Upright supports for the cart's end decks and skirts, eight per cart, 160 a year. Each stands on a 40 mm square sill whose top is 215 mm above the floor, and carries a deck plate whose underside is at 890 mm. Count on two people, 2 kN, standing over one support.

The 3 mm skirt panels lie against the outer face and come off for service. Beside the cabinet a panel has holes for M6 screws at 360, 500, 680 and 865 mm above the floor; elsewhere at most the 865 mm one is used. There's no reaching behind to hold a nut. On the long sides a girder flange runs 40 mm behind the panel's inner face, and the support needs holding there too. Dry hall, painted frame.

The 40 mm between panel and girder flange, and the 40 mm sill below, both point to a 40 mm square tube. It fills the gap, so it can be welded straight to the flange, and it stands flush on the sill. Length is 890 - 215 = 675 mm, sawn square.

Strength doesn't decide the wall: 2 kN on about 760 mm² is under 3 MPa. The screws do. With no access for nuts, the M6 threads are cut in the tube itself, and a 6 mm wall gives them a full diameter of thread.

All eight posts get the same four threads on the middle of one face, although only those beside the cabinet use them all. One part and one drilling jig are simpler than two kinds that look alike. The threads are cut after welding, so heat and spatter don't spoil them. Material is S235, painted with the frame.

The part in build123d (millimetres):

```python
"""Post. It lies along x with its upper end toward +x and its outer face toward +z; the origin is its middle, 552.5 above the floor."""

import math
from build123d import *

SKIRT_Z, DECK_Z = 175, 895
DECK_T = 5
DECK_UNDER = DECK_Z - DECK_T
POST_SCREWS = [360, 500, 680, 865]  # above the floor; all posts are drilled alike, but away from the cabinet at most the top screw is used
TUBE, TUBE_T, TUBE_R = 40, 6, 8
SILL_TOP = SKIRT_Z + TUBE
X, Y, Z = Vector(1, 0, 0), Vector(0, 1, 0), Vector(0, 0, 1)
DOWN = (Align.CENTER, Align.CENTER, Align.MAX)


def at(x, y, z, axis=Z, across=None):
    """A place whose own z lies along axis, and its own x along across."""
    return Location(Plane((x, y, z), across or (Y if abs(axis.X) > 0.9 else X), axis))


def drill(places, d, depth):
    """Holes that go depth into the piece against each place's own z."""
    with Locations(*places):
        Cylinder(d / 2, depth, align=DOWN, mode=Mode.SUBTRACT)


def outline(points, plane=Plane.XY, radius=0):
    with BuildSketch(mode=Mode.PRIVATE) as sketch:
        with BuildLine():
            Polyline(*points, close=True)
        make_face()
        if radius:
            fillet(sketch.vertices(), radius)
    return plane * sketch.sketch


POST_Z, POST_L = (SILL_TOP + DECK_UNDER) / 2, DECK_UNDER - SILL_TOP
POST_HOLES = [(at(z - POST_Z, 0, TUBE / 2), 6) for z in POST_SCREWS]
length = POST_L
holes = POST_HOLES
mitre = 0
side = TUBE
wall = TUBE_T
r = TUBE_R

cut = side * math.tan(math.radians(mitre))
with BuildPart() as part:
    with BuildSketch(Plane.YZ):
        RectangleRounded(side, side, r)
        RectangleRounded(side - 2 * wall, side - 2 * wall, r - wall, mode=Mode.SUBTRACT)
    extrude(amount=length / 2 + cut, both=True)
    if mitre:
        ends = [(-length / 2 - cut, -side), (length / 2 + cut, -side), (length / 2 - cut, side), (-length / 2 + cut, side)]
        extrude(outline(ends), side, both=True, mode=Mode.INTERSECT)
    for place, d in holes:
        drill([place], d, wall + 1)

result = part.part
```
